Two double-ended pistons, 1,200 a year, drive the pinion of a pneumatic swivel unit; each runs in two 25 mm sleeves at up to 8 bar. The pinion has 22 teeth of module 1, 20°, 12 mm wide, with its axis 21 mm from the piston's. From mid-stroke the piston moves 17.3 mm either way, plus 0.6 mm of adjustment, while the sleeves' full bores begin up to 13.9 mm from the pinion axis. One end lands on a hard ring of 10.5 to 20 mm diameter with 785 N. That end also holds an M14 × 1 damper with a 55 mm body and a 16 × 3 mm collar. Outside switches sense two 10 mm magnet discs on the side of one piston; the other carries none. At assembly the rack must be held square from its other end.

Rack and piston are one turned bar of 16MnCr5, 83 mm long, because a joint would have to carry every reversal. Teeth and landing nose are case hardened. Only the two heads are ground, to 24.8 mm; PTFE bands carry the piston clear of the sleeves. The bands sit 32 mm from the middle and stay in their bores by 0.3 mm at the widest adjustment.

Seventeen tooth gaps cover 53 mm, enough for 36 mm of travel and the length of the mesh. The damper lies inside the rack in a 13 mm bore, with its M14 thread mostly in the head. That leaves 2.25 mm under the tooth roots and 1.5 mm at the side flats, or 1 mm where the thread runs on between them. The magnets sit 0.6 mm deep in one of those flats, with 0.9 mm of metal behind them.

A 17 mm deep hole lightens the tail, and about 2 mm of metal still separates the two chambers. A 5 mm slot across the tail takes the key that holds the rack square.

The model, in FreeCAD:

```python
"""Rack piston."""

import math
import FreeCAD as App
import Part
from FreeCAD import Vector

X = Vector(1, 0, 0)
Y = Vector(0, 1, 0)
Z = Vector(0, 0, 1)
BOTH = (-1, 1)
DRILL_POINT = 140


def point_of(d, angle=DRILL_POINT):
    return d / 2 / math.tan(math.radians(angle / 2))


def recess(at, way, d, depth):
    return Part.makeCylinder(d / 2, depth, Vector(*at), way)


def turn(profile):
    """Revolves a closed run of (diameter, z) about z."""
    points = [Vector(d / 2, 0, z) for d, z in profile]
    return Part.Face(Part.makePolygon(points + points[:1])).revolve(Vector(0, 0, 0), Z, 360)


def band(inner, outer, z0, z1):
    return [(inner, z0), (outer, z0), (outer, z1), (inner, z1)]


def groove(shape, grooves, to):
    """Cuts grooves (floor diameter, z0, z1) that open at the diameter to."""
    for d, z0, z1 in grooves:
        shape = shape.cut(turn(band(d, to, z0, z1)))
    return shape


MODULE, TEETH, PRESSURE_ANGLE, BACKLASH = 1, 22, 20, 0.05  # backlash on each of rack and pinion
PITCH_RADIUS = MODULE * TEETH / 2
BORE = 25
BORE_Y = 21
EDGE, QUENCH_FILLET = 0.4, 0.5  # broken edges; inside corners of hardened pieces
PISTON_D, PISTON_END, PISTON_NOSE, NOSE_D = 24.8, 40.5, 42.5, 20
BAND_Z, BAND_WIDTH, BAND_FLOOR = 32, 3.5, 22  # each band stays wholly in its sleeve, also with both stops 3 degrees out
PISTON_SEAL_Z, PISTON_SEAL_WIDTH, PISTON_SEAL_FLOOR = 38, 2.65, 21.6
RACK_PITCH_LINE = BORE_Y - PITCH_RADIUS
RACK_FLAT, RACK_BACK, RACK_END, RACK_GAPS, RACK_WIDTH = RACK_PITCH_LINE + 0.9 * MODULE, 8.5, 30.5, 17, 16
DAMPER_THREAD, DAMPER_LENGTH, DAMPER_COLLAR = 14, 55, (16, 3)
DAMPER_Z = PISTON_NOSE - DAMPER_COLLAR[1] - 0.2
DAMPER_CORE, DAMPER_THREAD_END, DAMPER_DRILL_END = DAMPER_THREAD - 1, DAMPER_Z - 12, DAMPER_Z - DAMPER_LENGTH - 1
LIGHTENING_D, LIGHTENING_END = 13, 17 - PISTON_END
MAGNET_D = 10
MAGNET_Y = -1.2
MAGNET_Z = 9.5
MAGNET_PITCH = 12
MAGNET_SEAT = 0.6
TAIL_SLOT, TAIL_SLOT_LENGTH, TAIL_SLOT_DEPTH = 5, 18, 4  # along the teeth: a key in it holds the rack square and at its depth while the pinion goes in
PISTON_OUTSIDE = [(PISTON_D - 1, -PISTON_END), (PISTON_D, 0.5 - PISTON_END), (PISTON_D, PISTON_END - 0.5), (PISTON_D - 1, PISTON_END),
                  (NOSE_D, PISTON_END), (NOSE_D, PISTON_NOSE - EDGE), (NOSE_D - 2 * EDGE, PISTON_NOSE)]
BAND_GROOVES = [(BAND_FLOOR, BAND_Z, BAND_Z + BAND_WIDTH), (BAND_FLOOR, -BAND_Z - BAND_WIDTH, -BAND_Z)]
PISTON_SEAL_GROOVES = [(PISTON_SEAL_FLOOR, s * PISTON_SEAL_Z - PISTON_SEAL_WIDTH / 2, s * PISTON_SEAL_Z + PISTON_SEAL_WIDTH / 2) for s in BOTH]
RACK_WAIST = (PISTON_D - 0.2, -RACK_END, RACK_END)  # only the two heads are ground
DAMPER_RECESS = recess((0, 0, PISTON_NOSE), -Z, DAMPER_COLLAR[0] + 0.5, PISTON_NOSE - DAMPER_Z)
DAMPER_HOLE = turn([(0, DAMPER_Z), (DAMPER_THREAD, DAMPER_Z), (DAMPER_THREAD, DAMPER_THREAD_END), (DAMPER_CORE, DAMPER_THREAD_END),
                    (DAMPER_CORE, DAMPER_DRILL_END), (0, DAMPER_DRILL_END - point_of(DAMPER_CORE))])
LIGHTENING = turn([(0, -PISTON_END), (LIGHTENING_D, -PISTON_END), (LIGHTENING_D, LIGHTENING_END),
                   (0, LIGHTENING_END + point_of(LIGHTENING_D))])
MAGNET_POCKETS = [recess((-RACK_WIDTH / 2, MAGNET_Y, MAGNET_Z + s * MAGNET_PITCH / 2), X, MAGNET_D + 0.1, MAGNET_SEAT) for s in BOTH]

slope, root, over = math.tan(math.radians(PRESSURE_ANGLE)), -1.25 * MODULE, MODULE
half = lambda y: math.pi * MODULE / 4 + BACKLASH / 2 + y * slope


def relief(x, y, axis):
    """A block as long as the rack, with its edges along axis rounded."""
    block = Part.makeBox(BORE, BORE, 2 * RACK_END, Vector(x, y, -RACK_END))
    edges = [e for e in block.Edges if abs(e.tangentAt(e.FirstParameter).dot(axis)) > 0.99]
    return block.makeFillet(QUENCH_FILLET, edges)


def tooth_gap(z):
    corners = [(root, -half(root)), (over, -half(over)), (over, half(over)), (root, half(root))]
    points = [Vector(-BORE / 2, RACK_PITCH_LINE + y, z + dz) for y, dz in corners]
    return Part.Face(Part.makePolygon(points + points[:1])).extrude(Vector(BORE, 0, 0))


def tail_slot():
    r, c, z = TAIL_SLOT / 2, (TAIL_SLOT_LENGTH - TAIL_SLOT) / 2, -PISTON_END
    outline = Part.Wire([
        Part.LineSegment(Vector(-c, -r, z), Vector(c, -r, z)).toShape(),
        Part.Arc(Vector(c, -r, z), Vector(c + r, 0, z), Vector(c, r, z)).toShape(),
        Part.LineSegment(Vector(c, r, z), Vector(-c, r, z)).toShape(),
        Part.Arc(Vector(-c, r, z), Vector(-c - r, 0, z), Vector(-c, -r, z)).toShape(),
    ])
    return Part.Face(outline).extrude(Vector(0, 0, TAIL_SLOT_DEPTH))


piston = turn([(0, -PISTON_END), *PISTON_OUTSIDE, (0, PISTON_NOSE)])
piston = groove(piston, [*BAND_GROOVES, *PISTON_SEAL_GROOVES, RACK_WAIST], BORE)

piston = piston.cut(relief(-BORE / 2, RACK_FLAT, X))
piston = piston.cut(relief(-BORE / 2, -RACK_BACK - BORE, X))
for i in range(RACK_GAPS):
    piston = piston.cut(tooth_gap((i - (RACK_GAPS - 1) / 2) * math.pi * MODULE))
piston = piston.cut(relief(RACK_WIDTH / 2, -BORE / 2, Y))
piston = piston.cut(relief(-RACK_WIDTH / 2 - BORE, -BORE / 2, Y))

piston = piston.cut(tail_slot())
for hole in [DAMPER_RECESS, DAMPER_HOLE, LIGHTENING, *MAGNET_POCKETS]:
    piston = piston.cut(hole)

result = piston.removeSplitter()
Part.show(result)
```
